This plate closes a six-sided robot stand and carries the robot's foot. Positions are from the centre of its upper face.

1. The foot is 332 mm square and rests on its four corners. Four M16 bolts hold it, at ±140, ±140 mm, in nuts welded to the underside of this plate.
2. Two 12 mm pins locate it, at (150, 110) and (−150, −110).
3. Six upright steel plates, 10 mm thick, support it from below. Their outer faces lie 229 mm from the centre, one of them facing along +x.
4. The robot can tip with 1,500 N m.
5. The foot must sit flat once the stand is finished, and earth the stand through its contact faces.
6. Quantity: 300 a year.

Tipping over a corner pulls one bolt with about 1,500 / 0.396 = 3.8 kN. The bolts lie 28 mm inside the nearest wall, so the bending is 106 N m. Spread over some 80 mm of plate 11.5 mm thick, that is about 60 MPa, which S235 carries easily.

The outline is a hexagon, 596 mm across corners. Its flats stand 29 mm outside the walls and leave a ledge for the weld. The laser cuts the outline, the 17.5 mm bolt holes and a 200 mm opening that takes off 2.8 kg.

Welding pulls a plate out of true, so accuracy comes afterwards. The blank is 12 mm thick, and 0.5 mm is ground off its top with the stand complete. The two 12 mm pin holes are also drilled and reamed in a jig after welding. The ground steel stays bare under the foot, which gives the earth contact.

The model, in CadQuery:

```python
"""Top plate. The origin is at the centre of its underside; the ground upper face lies at z = 11.5."""

import cadquery as cq

CLEARANCE = {16: 17.5}

TOP_R, TOP_T, TOP_OPENING = 298, 12, 200
TOP_GROUND = TOP_T - 0.5  # it is ground flat after welding and left bare under the feet, so that they also earth the pedestal
FOOT_DOWELS = [(150, 110), (-150, -110)]

result = (
    cq.Workplane("XY")
    .polygon(6, 2 * TOP_R)
    .extrude(TOP_GROUND)
    .rotate((0, 0, 0), (0, 0, 1), 30)
    .faces(">Z")
    .workplane(origin=(0, 0, TOP_GROUND))
    .hole(TOP_OPENING)
    .rarray(280, 280, 2, 2)
    .hole(CLEARANCE[16])
    .pushPoints(FOOT_DOWELS)
    .hole(12)
)
```
